A robot's computer and power electronics, under 1 kg in all, are built up on a bench and lowered as one unit between two hull walls 286 mm apart. Positions are (right, forward) from the hull's centre, heights from the top of the battery below. The walls offer 3 mm pins at 110 mm forward and rearward, 11.5 up, that stand out 5 mm, and M4 screws from outside at 88 mm forward and rearward, 16 up. M4 studs hold a computer at (−25, −64) on 138 × 50, an inertial sensor at (0, 0) on 36 across, a converter at (−105, 55) on 78 lengthwise, a fuse block at (−27, 88) on 82 across and a contactor at (64, 88) on 54 across. A circuit board needs M3 standoffs at (60 and 126; −101 and 5) and (93, 35). Leads rise through grommets for 34 mm holes at (±42, 32). Dry, 3 g shocks, 60 a year.

Lowering a loaded tray and lining up screws from outside takes more than two hands, so the tray first has to rest by itself. Its four upturned tabs carry ears with V-shaped notches that drop onto the wall pins. They hold it 0.2 mm below its final height, and the screws lift it the rest.

It is one piece of 2 mm 5052-H32, cut by laser and bent. The bed measures 268 × 224 mm and lies 5 mm above the battery. Studs and standoffs are pressed in from below and end flush, so nothing hangs down toward the pack. The tabs stand 0.2 mm off each wall and take press-in M4 nuts, since nobody can reach behind them once the tray is in.

Windows under the computer and the circuit board save nearly 50 g; both units stand on fixings outside them. The sheet suits the grommets, which are made for 2 mm.

The model, in build123d:

```python
"""Electronics tray. x to the right, y forward, z up from the bed's underside, 5 mm above the battery.

TRAY_Z, TRAY_SCREW_Z and the height in REST_AT count from the ground, 168 mm below the battery's top.
"""

import math
from build123d import *

SHEET, BEND_R = 2, 2
HULL_W = 294
WALL = 4
SIDE_X = HULL_W / 2
INNER_X = SIDE_X - WALL
DOWEL_D = 3
TRAY_Z, TRAY_W, TRAY_L, TAB_Y, TAB_W, TAB_H, TRAY_SCREW_Z = 173, 268, 224, 88, 30, 19, 184
TAB_PLAY = 0.2
EAR = (14, 13)
REST_AT = (110, 179.5)
REST_DROP = 0.2
TAB_X = INNER_X - TAB_PLAY
GROMMETS, GROMMET_HOLE = [(-42, 32), (42, 32)], 34
COMPUTER_AT, COMPUTER_STUDS = (-25, -64), (138, 50)
IMU_AT, IMU_STUDS = (0, 0), 36
CONVERTER_AT, CONVERTER_STUDS = (-105, 55), 78
FUSE_AT, FUSE_STUDS = (-27, 88), 82
CONTACTOR_AT, CONTACTOR_STUDS = (64, 88), 54
CONTROLLER_AT = (93, -48)
CONTROLLER_HOLES = [(x, y) for x in (-33, 33) for y in (-53, 53)] + [(0, 83)]
TRAY_WINDOWS = [(COMPUTER_AT, (100, 56)), (CONTROLLER_AT, (40, 80))]
CLINCH = {3: (4.2, 6.3, 1.5), 4: (5.4, 7.9, 2), 5: (6.4, 8.7, 2)}  # shank, body, height
STUD_HOLE = 4


def grid(at, pitch):
    """The corners of a rectangular hole pattern, or its two ends if one pitch is 0."""
    return sorted({(at[0] + i * pitch[0] / 2, at[1] + j * pitch[1] / 2) for i in (-1, 1) for j in (-1, 1)})


RESTS = grid((0, REST_AT[1]), (2 * REST_AT[0], 0))
TRAY_STUDS = (grid(COMPUTER_AT, COMPUTER_STUDS) + grid(IMU_AT, (IMU_STUDS, 0)) + grid(CONVERTER_AT, (0, CONVERTER_STUDS))
              + grid(FUSE_AT, (FUSE_STUDS, 0)) + grid(CONTACTOR_AT, (CONTACTOR_STUDS, 0)))
STANDOFFS = [(CONTROLLER_AT[0] + x, CONTROLLER_AT[1] + y) for x, y in CONTROLLER_HOLES]


def strip(plane, points):
    """Section of a bent sheet whose outside runs anticlockwise through the points."""
    outside = [Vector(p) for p in points]
    inward = [Vector(0, 0, 1).cross(b - a).normalized() for a, b in zip(outside, outside[1:])]
    inside = [p + (a + b) * (SHEET / (1 + a.dot(b))) for p, a, b in zip(outside, inward[:1] + inward, inward + inward[-1:])]
    with BuildSketch(plane) as section:
        Polygon(*outside, *inside[::-1], align=None)
        for corners, radius in ((outside[1:-1], BEND_R + SHEET), (inside[1:-1], BEND_R)):
            fillet([section.vertices().sort_by_distance(p)[0] for p in corners], radius)
    return section.sketch


with BuildPart() as tray:
    with BuildSketch():
        RectangleRounded(TRAY_W, TRAY_L, 6)
    extrude(amount=SHEET)
    for end in (-1, 1):
        tabs = strip(Plane.XZ.offset(end * TAB_Y), [(-TAB_X, TAB_H), (-TAB_X, 0), (TAB_X, 0), (TAB_X, TAB_H)])
        extrude(tabs, amount=TAB_W / 2, both=True)
    for x in (-TAB_X, TAB_X - SHEET):  # ears, notched for the dowels in the walls
        with BuildSketch(Plane.YZ.offset(x)):
            with Locations(*grid((0, TAB_H), (2 * TAB_Y + TAB_W + EAR[0], 0))):
                Rectangle(*EAR, align=(Align.CENTER, Align.MAX))
            with Locations(*[(y, z + REST_DROP - TRAY_Z - DOWEL_D / math.sqrt(2)) for y, z in RESTS]):
                Rectangle(2 * DOWEL_D, 2 * DOWEL_D, rotation=45, mode=Mode.SUBTRACT)
        extrude(amount=SHEET)
    with BuildSketch(Plane.YZ):
        with Locations(*[(end * TAB_Y, TRAY_SCREW_Z - TRAY_Z) for end in (-1, 1)]):
            Circle(CLINCH[4][0] / 2)
    extrude(amount=INNER_X, both=True, mode=Mode.SUBTRACT)
    with BuildSketch():
        for place, size in TRAY_WINDOWS:
            with Locations(place):
                RectangleRounded(*size, 10)
    extrude(amount=SHEET, mode=Mode.SUBTRACT)
    for places, d in ((TRAY_STUDS, STUD_HOLE), (STANDOFFS, CLINCH[3][0]), (GROMMETS, GROMMET_HOLE)):
        with Locations(*places):
            Hole(d / 2)

result = tray.part
```
